An electrical cabinet hangs from two short steel tubes at the front of our outdoor dock. This part closes the lower end of one tube and gives the cabinet something to be screwed to.

The tube is 50.8 x 31.75 mm outside with a 1.6 mm wall, and is welded on from above. Below lies the cabinet's roof, 1.5 mm sheet with a 9 mm hole on the tube's centre line. An M8 x 12 screw comes up through it from inside the cabinet; there is no way to reach a nut in the tube.

The cabinet weighs about 20 kg. Assume that one side may take all of it, 200 N, while the other is being fitted. The steelwork is coated after welding. Quantity is 4,000 a year.

With no access to a nut, the thread has to be in the part itself. A 7.94 mm plate gives an M8 thread one diameter of engagement, ample for 200 N. The screw has 10.5 mm left above the roof sheet, so its tip passes the plate and ends in the hollow tube.

The outline is 58.8 x 39.75 mm, 4 mm larger than the tube on every side. That ledge takes a fillet weld all round. The corners have a 4 mm radius.

The blank is flat, so it is laser-cut from S235 plate, the same steel as the tube, and then drilled and tapped in the middle. The thread is masked when the welded frame is powder-coated.

CAD program (CadQuery, mm):

```python
"""Hanger foot."""

import cadquery as cq

HANGER = (50.8, 31.75, 1.6)
HANGER_FOOT = 7.94

foot = (
    cq.Workplane("XY")
    .box(HANGER[0] + 8, HANGER[1] + 8, HANGER_FOOT, centered=(True, True, False))
    .edges("|Z")
    .fillet(4)
    .faces(">Z")
    .workplane(origin=(0, 0, HANGER_FOOT))
    .hole(8)
)

result = foot
```
